In a gauge reading to 0.01 mm, this gear drives the pointer's pinion, which has 12 teeth of module 0.3, a profile shift of +0.3 and a centre 8.85 mm away. It sits on a 3.03 mm seat, 2.6 mm long, and must turn with it. Taking the shoulder at the seat's rear end as zero, the pinion's teeth run from 0.2 to 2.6 mm, another gear's face passes 0.45 mm behind, and a fixed plate lies 2.8 mm in front. A hairspring loads the mesh with only about 0.18 N·mm. Two go into each gauge, 6,000 a year.

Friction and tooth accuracy matter here; strength doesn't. The centre distance is 59 half-modules of 0.15 mm, so with 12 teeth on the pinion the gear has 47. The pinion's teeth are shifted outwards by 0.3, so I shift these inwards by 0.3, and the pair keeps its standard centre distance. The outside diameter comes to 14.5 mm.

It is a plain disc of free-cutting brass, turned and hobbed, with a 3 mm bore that presses onto the seat against the shoulder. At 1.6 mm thick it overlaps the pinion's teeth by 1.4 mm, which is ample for this load, and stays 1.2 mm from the front plate. A hub would add inertia and fill that gap for no gain.

The part in FreeCAD (millimetres):

```python
"""Middle gear."""

import FreeCAD as App
import Part
from FreeCAD import Vector
from math import acos, cos, degrees, pi, radians, sin, tan

MODULE = 0.3
TEETH = 47
SHIFT = -0.3
BACKLASH = 0.03
PRESSURE = radians(20)
MIDDLE_BORE = 3
THICKNESS = 1.6

R = MODULE * TEETH / 2
TIP = R + MODULE * (1 + SHIFT)
BASE = R * cos(PRESSURE)
STEP = 360 / TEETH


def polar(r, angle):
    return Vector(r * cos(radians(angle)), r * sin(radians(angle)), 0)


def flank(r, side, turn=0):
    """The point at radius r on one involute flank of the tooth at angle turn."""
    roll = acos(min(BASE / r, 1))
    half = (pi / 2 + 2 * SHIFT * tan(PRESSURE) - BACKLASH / MODULE) / TEETH + tan(PRESSURE) - PRESSURE - tan(roll) + roll
    return polar(r, turn + side * degrees(half))


def teeth():
    """The gear's outline, with involute flanks and a tooth on +x."""
    middle = (BASE + TIP) / 2
    edges = []
    for k in range(TEETH):
        turn = k * STEP
        following = (k + 1) % TEETH * STEP
        edges += [
            Part.Arc(flank(BASE, -1, turn), flank(middle, -1, turn), flank(TIP, -1, turn)).toShape(),
            Part.Arc(flank(TIP, -1, turn), polar(TIP, turn), flank(TIP, 1, turn)).toShape(),
            Part.Arc(flank(TIP, 1, turn), flank(middle, 1, turn), flank(BASE, 1, turn)).toShape(),
            Part.LineSegment(flank(BASE, 1, turn), flank(BASE, -1, following)).toShape(),
        ]
    return Part.Wire(edges)


gear = Part.Face(teeth()).extrude(Vector(0, 0, THICKNESS))
result = gear.cut(Part.makeCylinder(MIDDLE_BORE / 2, THICKNESS))
Part.show(result)
```
